An upper side cover is needed for a warehouse robot, between its two end covers. Take the middle of its lower outer edge as datum. The end covers begin 408.5 mm to each side. Posts with M4 threads stand 398.5 mm each side, at heights of 18 and 71 mm. Each post also has a 13 mm hole, 408 mm from the middle and 44.5 mm up, which the covers must leave open. A bought 13 mm hole plug goes into the cover at mid-length, at the same height. The deck's underside is at 84.5 mm, and the robot's inner wall is 66 mm behind the cover's outer face. A fan in that wall draws up to 38 m³/h through the space between, and a 45 mm hole in the wall, 210 mm along from the fan, lets warm air out into the same space. Nothing may hang below the datum, where a safety scanner looks out. From below the space should be mostly closed. Loads are light knocks. One side of each robot uses this cover: 300 a year.

Length makes this cover floppy, so its section matters more than its thickness. I fold 1.9 mm DC01 into a channel 815 mm long. An 18 mm flange stiffens the upper edge, and a 65 mm flange at the bottom both stiffens the lower edge and closes most of the space, to within 1 mm of the inner wall. The cover is 84.2 mm high, 0.3 mm under the deck, and leaves a 1 mm joint to each end cover.

Air comes in through the bottom flange, where the slots can't be seen. Fifteen slots of 36 x 5 mm give about 2,600 mm², which alone would pass the fan's full flow at about 4 m/s. The two notches described below open another 12,600 mm² of the flange, so the air comes in much more slowly than that. Warm air leaves by the notch under its hole, and the fan may draw some of it back in.

Two screws at each end hold it, in 5.5 mm holes that take up the scatter of bends and welds. The lower edge also has two notches, 210 mm wide, 24 mm high and 30 mm deep, centred 230 mm each side of the middle, and there is a 13 mm hole at mid-length for the plug. A half-round cut of 14 mm diameter at each end leaves the post's hole open. The notches cut through the lower bend, so over those 420 mm the face has no flange below; the upper flange and the 35 mm left of the bottom one stiffen the cover there. I take a light knock as 100 N. At a notch's inner end it bends the cover with 18 N m, which the 35 mm strip alone would carry at 46 MPa. Midway along a notch it bends the 60 mm of face left there, held at both ends, to 73 MPa. DC01 yields at 140 MPa or more, so both are enough. All openings are laser cut.

The model, in FreeCAD:

```python
"""Side band, drawn where it sits in the robot: z is up, -y is outward, and the brief's datum lies at (0, -442, 226)."""

import math

import FreeCAD as App
import Part
from FreeCAD import Vector

GA14 = 1.9
PL10 = 9.53
BEND_R = 3
COVER_HOLE = 5.5  # round an M4 screw, it takes up the scatter of bends and welds
SKIN_Y = 442
BAND_Z = 226
DECK_TOP = 320
DECK_Z = DECK_TOP - PL10
BAND_TOP = DECK_Z - 0.3
RETURN = 18  # flange that stiffens the free edge of a side cover
JOINT_X, SEAM, JOINT_SCREW = 408, 0.5, 9.5  # cover joints; gap and screws each side of them
BAND_SCREW_Z = (244, 297)
SOCKET_D, SOCKET_Z = 13, sum(BAND_SCREW_Z) / 2  # round holes in the sides of the band
CORE_Y = 376
NOTCH_W, NOTCH_H, NOTCH_DEEP = 210, 24, 30
SCREEN_X = 230
SWITCH_X = -270
SWITCH_Z = 265
HAND_HOLE = (80, 56)


def folded(points, t, r):
    """Section of a bent sheet: one face runs through the points, the metal lies to their left."""
    face = [Vector(0, y, z) for y, z in points]
    ways = [(b - a).normalize() for a, b in zip(face, face[1:])]
    left = [Vector(0, -w.z, w.y) for w in ways]
    back = [p + (m + n) * (t / (1 + m.dot(n))) for p, m, n in zip(face, left[:1] + left, left + left[-1:])]
    bends = [(r + t, r) if a.cross(b).x > 0 else (r, r + t) for a, b in zip(ways, ways[1:])]
    outline = face + back[::-1]
    radii = [0] + [p for p, q in bends] + [0, 0] + [q for p, q in bends[::-1]] + [0]

    edges = []
    last = outline[0]
    for before, p, after, radius in zip(outline, outline[1:], outline[2:] + outline[:1], radii[1:]):
        if radius == 0:
            edges.append(Part.LineSegment(last, p).toShape())
            last = p
            continue
        a = (p - before).normalize()
        b = (after - p).normalize()
        half = a.getAngle(b) / 2
        start = p - a * (radius * math.tan(half))
        end = p + b * (radius * math.tan(half))
        middle = p + (b - a).normalize() * (radius / math.cos(half) - radius)
        edges.append(Part.LineSegment(last, start).toShape())
        edges.append(Part.Arc(start, middle, end).toShape())
        last = end
    edges.append(Part.LineSegment(last, outline[0]).toShape())
    return Part.Face(Part.Wire(edges))


def holes(points, d):
    return [Part.makeCylinder(d / 2, GA14 + 2, Vector(x, -SKIN_Y - 1, z), Vector(0, 1, 0)) for x, z in points]


def window(centre, w, h, r, deep):
    x, z = centre
    box = Part.makeBox(w, deep + 1, h, Vector(x - w / 2, -SKIN_Y - 1, z - h / 2))
    return box.makeFillet(r, [e for e in box.Edges if e.BoundBox.YLength > 1])


def slot(x, y, length, width):
    """Cutter for a slot along y in the bottom flange."""
    r = width / 2
    s = length / 2 - r
    z = BAND_Z - 1
    a, b = Vector(x + r, y - s, z), Vector(x + r, y + s, z)
    c, d = Vector(x - r, y + s, z), Vector(x - r, y - s, z)
    wire = Part.Wire([
        Part.LineSegment(a, b).toShape(),
        Part.Arc(b, Vector(x, y + s + r, z), c).toShape(),
        Part.LineSegment(c, d).toShape(),
        Part.Arc(d, Vector(x, y - s - r, z), a).toShape(),
    ])
    return Part.Face(wire).extrude(Vector(0, 0, GA14 + 2))


hand_hole = False

section = folded([(RETURN - SKIN_Y, BAND_TOP), (-SKIN_Y, BAND_TOP), (-SKIN_Y, BAND_Z), (-CORE_Y - 1, BAND_Z)], GA14, BEND_R)
half_length = JOINT_X - SEAM
band = section.translated(Vector(-half_length, 0, 0)).extrude(Vector(2 * half_length, 0, 0))

cuts = holes([(s * (JOINT_X - JOINT_SCREW), z) for s in (-1, 1) for z in BAND_SCREW_Z], COVER_HOLE)
cuts += holes([(s * JOINT_X, SOCKET_Z) for s in (-1, 1)], SOCKET_D + 1)
cuts += holes([(0, SOCKET_Z)], SOCKET_D)
if hand_hole:
    cuts.append(window((SWITCH_X, SWITCH_Z), *HAND_HOLE, 10, GA14))
band = band.cut(cuts)

band = band.cut([window((s * SCREEN_X, BAND_Z), NOTCH_W, 2 * NOTCH_H, 5, NOTCH_DEEP) for s in (-1, 1)])

band = band.cut([slot(16 * i, -(CORE_Y + SKIN_Y) / 2 + 3, 36, 5) for i in range(-7, 8)])  # air slots

result = band.removeSplitter()
Part.show(result)
```
